A brake rod on an exercise bike runs down through a square guide tube. A return spring inside the tube needs something to stand on at the lower end.

Datum: the tube's lower end.
- Tube: 20 x 20 outside, 1.5 mm wall, corner radius 2.5.
- Rod: 10 mm diameter, on the tube's axis, sliding and turning.
- Spring: 15 mm outside, 11.8 inside, pressing down with up to 40 N.
- Below, a washer 16 mm across on the rod rises to 4 mm under the tube's end and must not touch.
- The tube is welded into a frame that is powder coated afterwards.
- 3,000 a year.

At 40 N almost any plate is strong enough, so the neighbours decide the sizes. A 3 mm plate welds easily to the 1.5 mm tube and stays 1 mm clear of the washer. Its outline repeats the tube's, 20 x 20 with 2.5 mm corners, so it can be lined up by its edges and welded all round.

The hole is 10.4 mm. That leaves 0.2 mm round the rod and still ends 0.7 mm inside the spring, so a centred coil stands wholly on steel. Pushed 1 mm over to the tube's wall, the coil overhangs the hole by 0.3 mm of its 1.6 mm wire, and still stands. The plate is cut by laser from S235 sheet and deburred, with no further machining, and is coated with the frame. The hole is plugged meanwhile, as a coat of about 0.1 mm on its wall would halve the play round the rod.

CAD program (FreeCAD, mm):

```python
"""Spring seat. Its underside is at z = 0; the tube's lower end meets its top, at z = 3."""

import FreeCAD as App
import Part
from FreeCAD import Vector

SLEEVE = (20, 20)
TUBE_CORNER = 2.5
SEAT_PLATE_T = 3
ROD_D = 10

plate = Part.makeBox(
    SLEEVE[0], SLEEVE[1], SEAT_PLATE_T, Vector(-SLEEVE[0] / 2, -SLEEVE[1] / 2, 0)
)
corners = [
    e
    for e in plate.Edges
    if abs(e.Vertexes[0].X - e.Vertexes[1].X) < 1e-6
    and abs(e.Vertexes[0].Y - e.Vertexes[1].Y) < 1e-6
]
plate = plate.makeFillet(TUBE_CORNER, corners)

bore = Part.makeCylinder((ROD_D + 0.4) / 2, SEAT_PLATE_T + 2, Vector(0, 0, -1))
result = plate.cut(bore)
Part.show(result)
```
